Deck space in a mobile robot is short, so its inverter has to stand above a battery pack. One piece is wanted that carries the inverter and also holds the pack down.

Datum: middle of the pack's underside, on its tray; x lengthwise, in mm.
- Pack: 330 long, 150 wide, 95 high, 8 kg, with its plug at one end. Foam pads 6 thick are available for its top.
- M5 threads below the tray at x ±90, y ±86.5.
- Inverter: 5.5 kg, flange 372 x 150, with holes for M5 at x ±178, y ±50. Its screws go in from above, and nobody can reach a nut below once the pack is covered.
- Turning and braking push sideways with up to 15 N.
- The pack's case should stay open to the air.

300 a year, for indoor use.

Both jobs call for a roof just above the pack. A hat section in 2 mm S235, 374 mm long, spans it with walls 151 mm apart. The inverter's 54 N, spread over this roof, bends it to about 4 MPa, so 2 mm is ample. The full-length walls also resist the 15 N sideways.

The roof's underside is 99 mm above the tray. Two 6 mm foam pads fill the 4 mm over the pack, squeezed by a third, so tightening the feet holds the pack down. Four 5.5 mm holes in the feet meet the threads below.

The roof runs past the pack at both ends, which brings the inverter's fixing points at x ±178 onto it. Four 6.4 mm holes there take press-in M5 nuts, fitted before the shelf goes on. The ends are open for the plug, and three slots of 90 x 40 mm in each wall leave the pack's sides open to the air. The sheet is laser cut, bent and zinc plated.

The model, in CadQuery:

```python
"""Inverter shelf."""

import cadquery as cq

pack_w = 150
pack_h = 95
strap_t = 2
strap_pitch = 180
strap_screw_y = 86.5
tray_w = 188
pad_gap = 4
shelf_l = 374
inverter_holes = (356, 100)
CLEAR = {3: 3.4, 4: 4.5, 5: 5.5, 6: 6.6, 8: 9}
CLINCH = {3: (4.2, 6.3, 1.5), 5: (6.4, 8.7, 2), 6: (8.7, 11, 4)}  # shank, body, height


def hat(span, height, foot, t, plane):
    """The section of a hat, by its outer span and height, with feet that stand out."""
    outer, inner, toe = span / 2, span / 2 - t, span / 2 + foot
    return (
        cq.Workplane(plane)
        .moveTo(0, height)
        .lineTo(outer - 2 * t, height)
        .tangentArcPoint((outer, height - 2 * t), relative=False)
        .lineTo(outer, 2 * t)
        .tangentArcPoint((outer + t, t), relative=False)
        .lineTo(toe, t)
        .lineTo(toe, 0)
        .lineTo(inner + 2 * t, 0)
        .tangentArcPoint((inner, 2 * t), relative=False)
        .lineTo(inner, height - 2 * t)
        .tangentArcPoint((inner - t, height - t), relative=False)
        .lineTo(0, height - t)
        .mirrorY()
    )


def hold_down(height):
    """The section that goes over packs of this height and their pad."""
    span = pack_w + 1 + 2 * strap_t
    return hat(span, height + pad_gap + strap_t, (tray_w - span) / 2, strap_t, "YZ")


strap_holes = (
    cq.Workplane("XY")
    .rarray(strap_pitch, 2 * strap_screw_y, 2, 2)
    .circle(CLEAR[5] / 2)
    .extrude(strap_t)
)
clinch_holes = (
    cq.Workplane("XY")
    .workplane(offset=pack_h)
    .rarray(*inverter_holes, 2, 2)
    .circle(CLINCH[5][0] / 2)
    .extrude(10)
)
slots = (
    cq.Workplane("XZ")
    .pushPoints([(x, pack_h / 2) for x in (-115, 0, 115)])
    .slot2D(90, 40)
    .extrude(pack_w, both=True)
)

shelf = (
    hold_down(pack_h)
    .extrude(shelf_l / 2, both=True)
    .cut(strap_holes)
    .cut(clinch_holes)
    .cut(slots)
)

result = shelf
```
